Carrying a tool bar out and back by 198 mm, this moving plate hangs on two size 20 rails, 20 mm wide, on its top side at x ±162, with M5 screws every 60 mm from y 10 to 310 (datum: middle of the front edge, level with the rails' feet). The bar lies below, its top face at z −13 and its rear edge at y 31, on seven M6 screws at y 14, 45 mm apart; two rod brackets with feet 22 x 46 mm stand at x ±90, y 62, z −1, each on two M5 screws at 16 mm fore and aft, and push with 482 N each. Fixed tongues 10 mm square at x ±90, with tips at z −4, must stop the plate when they fill y 101 to 111 and y 299 to 309; rails and bar must be square to each other, and 300 plates are needed a year.

Everything that must run true meets on this plate, so I mill it from 20 mm 6061-T6 plate. Equal stock comes off each side, the rail beds are cut in the second set-up, and the plate is then anodised.

It is 344 x 320 x 17 mm, with 15 mm under the rails. Shoulders 2 mm high line up both rails and the bar's rear edge.

The tongues run in through slots 18 x 208 mm. Their 3.5 mm corners leave an 11 mm flat for the 10 mm tongue. Behind each slot 11 mm of plate remains; as a beam over 18 mm it sees 965 x 18 / 4 / 343 = about 13 MPa if one stop takes the push of both brackets.

The bracket feet sit 3 mm deep, so the seat's end takes the thrust and not the screws: 482 / (18 x 3) = 9 MPa. Round reliefs let square feet enter the milled corners. A third seat in the middle stays empty.

CAD program (CadQuery, mm):

```python
"""Slide plate; z = 0 is its underside, 15 below the rails' feet."""

import cadquery as cq

CLEAR = {5: 5.5, 6: 6.6, 8: 9}  # clearance holes
TAPS = {5: (4.2, 0.8), 6: (5, 1), 8: (6.8, 1.25), 10: (8.8, 1.25)}  # core drill, pitch
SIDES = (-1, 1)
ON_FLOOR = (True, True, False)
BAR_W = 75
REBATE_W = 23
SHOULDER_Y = -54
BOLTS, BOLT_PITCH, BOLT_Y = 7, 45, -19
RAIL_X = 162
RAIL_W = 20
RAIL_HOLES, RAIL_PITCH, RAIL_END = 6, 60, 10
SLIDE_W, SLIDE_L, SLIDE_T, SLIDE_Y, SLIDE_THREAD = 344, 320, 17, -33, 12.6
SEAT_PLAY, SEAT_DEPTH, DOGBONE_D = 0.1, 3, 4
DATUM_H = 2  # shoulders that line up both rails and square the bar
STOP_SLOT_W, STOP_SLOT_R = 18, 3.5  # their ends stop the plate on the fixed tongues
TOP_L = 125
NOTCH_L = 42
CYL_X = 90
STROKE = 200
EXTENDED = 16
STROKE_SPARE = 1  # the slide meets its stops this far before the pistons would meet their caps
MOUNT_T = 10
FOOT_W = 22
FOOT_L = 46
FOOT_SCREW_Y = 16
BRACKET_Y = 29
BAR_LAP = SHOULDER_Y - REBATE_W + BAR_W - SLIDE_Y
NOTCH_Y = TOP_L - NOTCH_L
PARKED, OUT = STROKE_SPARE - EXTENDED, STROKE - STROKE_SPARE - EXTENDED
STOP_SLOT_L = OUT - PARKED + MOUNT_T
STATIONS = (-CYL_X, 0, CYL_X)  # the middle seat stays empty


def row(count, pitch):
    """Evenly spaced places, centred on zero."""
    return [(i - (count - 1) / 2) * pitch for i in range(count)]


def four(across, along, x=0, y=0):
    """The corners of a rectangle about (x, y)."""
    return [(x + dx, y + dy) for dx in row(2, across) for dy in row(2, along)]


BOLT_XS = row(BOLTS, BOLT_PITCH)
RAIL_YS = [RAIL_END + i * RAIL_PITCH for i in range(RAIL_HOLES)]
RAIL_SCREWS = [(s * RAIL_X, y) for s in SIDES for y in RAIL_YS]
SEATS = [(x, BRACKET_Y - SLIDE_Y) for x in STATIONS]
SEAT_SCREWS = [(x, y + s * FOOT_SCREW_Y) for x, y in SEATS for s in SIDES]
STOP_SLOTS = [(s * CYL_X, NOTCH_Y + PARKED + STOP_SLOT_L / 2 - SLIDE_Y) for s in SIDES]

seat = (FOOT_W + SEAT_PLAY, FOOT_L + SEAT_PLAY)
top = cq.Workplane("XY", origin=(0, 0, SLIDE_T))

bar_seat = cq.Workplane("XY").box(SLIDE_W, 2 * BAR_LAP, DATUM_H, centered=ON_FLOOR)
rail_beds = (
    cq.Workplane("XY", origin=(0, 0, SLIDE_T - DATUM_H))
    .pushPoints([(s * RAIL_X, SLIDE_L / 2) for s in SIDES])
    .box(RAIL_W, SLIDE_L, DATUM_H, centered=ON_FLOOR)
)
stop_slots = (
    cq.Workplane("XY")
    .pushPoints(STOP_SLOTS)
    .rect(STOP_SLOT_W, STOP_SLOT_L)
    .extrude(SLIDE_T)
    .edges("|Z")
    .fillet(STOP_SLOT_R)
)

plate = (
    cq.Workplane("XY")
    .box(SLIDE_W, SLIDE_L, SLIDE_T, centered=(True, False, False))
    .cut(bar_seat)
    .cut(rail_beds)
    .cut(stop_slots)
    # seats that take the brackets' thrust
    .copyWorkplane(top)
    .pushPoints(SEATS)
    .rect(*seat)
    .cutBlind(-SEAT_DEPTH)
    .copyWorkplane(top)
    .pushPoints([p for x, y in SEATS for p in four(*seat, x, y)])
    .circle(DOGBONE_D / 2)
    .cutBlind(-SEAT_DEPTH)
)
for places, sunk in ((RAIL_SCREWS, DATUM_H), (SEAT_SCREWS, SEAT_DEPTH)):  # rail bed 20: M5 at 60
    plate = (
        plate.copyWorkplane(cq.Workplane("XY", origin=(0, 0, SLIDE_T - sunk)))
        .pushPoints(places)
        .cboreHole(TAPS[5][0], 5, SLIDE_THREAD)
    )
plate = (
    plate.copyWorkplane(top)
    .pushPoints([(x, BOLT_Y - SLIDE_Y) for x in BOLT_XS])
    .hole(CLEAR[6])
)

result = plate
```
